A spinning-disc spray head hangs from a drone. Its top closes the motor's pocket and also holds the whole head. Heights are from the mounting face, positive upward.

- On an arm, it screws into an M10 × 1 thread lying between 1.7 and 5.7 mm. On a bracket, it passes 4 mm of sheet with a 10.3 mm hole and takes a nut 3 mm thick. One part must serve both.
- The plastic body below is 26 mm in diameter. It starts at −5 mm with an M22 × 1 internal thread, free down to −15 mm.
- The motor has brushes, and its top is at −23 mm. Its 3 mm lead, in a 5 mm sleeve, leaves upward through the middle.
- The head weighs about 0.2 kg, centred some 55 mm down; landings triple that.
- Pesticide mist and rinsing are daily.

Six hundred are needed each year.

Two threads, a flange and a bore share one axis, so this is a turned part. I choose anodised 6061-T6 over plastic because the hollow M10 stud carries the whole head.

The stud is 9 mm tall. The bracket sets that, with 4 mm of sheet and a 3 mm nut; on the arm it passes right through the thread. A 1.5 mm relief at its root lets the flange pull down flat. There the stud is 8.4 mm outside and 5 mm inside. Three times 0.2 kg at 55 mm is about 0.32 N m, which gives some 6 MPa.

The flange is 5 mm thick and 26 mm across, flush with the body. Below it an 8 mm long M22 × 1 plug ends at −13 mm, short of the thread's end and 10 mm above the motor, which leaves room for the lead to bend. The plug is bored to 16 mm for the same reason and has its own 2 mm relief under the flange. Chamfers start both threads.

Fitted dry, the cap would close the pocket but not seal it: rinse water would creep past the flange and the plain M22 thread, and on the bracket the 5 mm bore opens upward into the wet. The M22 thread and the flange's underside therefore go together with polyurethane sealant, and the same sealant covers the sleeve's upper end, from the stud's rim to the lead. There it stays within the rim's 8.6 mm, since the arm's thread and the nut, about 8.9 mm inside, must pass over it. Silicone sealant won't do: as it cures, its vapour fouls the motor's brushes and commutator. Whoever opens the head to change the motor must clean these joints and seal them afresh.

The part in OpenSCAD (millimetres):

```openscad
// Atomiser cap.

$fn = 96;

STUD_D = 10;
STUD_H = 9;
STUD_BORE = 5;
// M22 x 1, fitted with polyurethane sealant
CAP_T = 5;
CAP_THREAD = 22;
CAP_PLUG = 8;
CAP_BORE = 16;
BODY_D = 26;

RELIEF_W = 2;  // behind a thread of 1 mm pitch
RELIEF_DEPTH = 0.8;
CAP_END = -CAP_T - CAP_PLUG;

CAP_STUD = [
    [STUD_D / 2 - 0.7, STUD_H],
    [STUD_D / 2, STUD_H - 0.7],
    [STUD_D / 2, 0],
    [BODY_D / 2 - 0.4, 0],
    [BODY_D / 2, -0.4]
];
CAP_SPIGOT = [
    [BODY_D / 2, -CAP_T],
    [CAP_THREAD / 2, -CAP_T],
    [CAP_THREAD / 2, CAP_END + 0.7],
    [CAP_THREAD / 2 - 0.7, CAP_END]
];
CAP_INSIDE = [
    [CAP_BORE / 2, CAP_END],
    [CAP_BORE / 2, -CAP_T],
    [STUD_BORE / 2, -CAP_T],
    [STUD_BORE / 2, STUD_H]
];
CAP_RELIEFS = [  // radius, lower edge, width
    [STUD_D / 2, 0, 1.5],
    [CAP_THREAD / 2, -CAP_T - RELIEF_W, RELIEF_W]
];

eps = 0.01;

module cap() {
    rotate_extrude()
        difference() {
            polygon(concat(CAP_STUD, CAP_SPIGOT, CAP_INSIDE));
            for (relief = CAP_RELIEFS)
                translate([relief[0] - RELIEF_DEPTH, relief[1]])
                    square([RELIEF_DEPTH + eps, relief[2]]);
        }
}

cap();
```
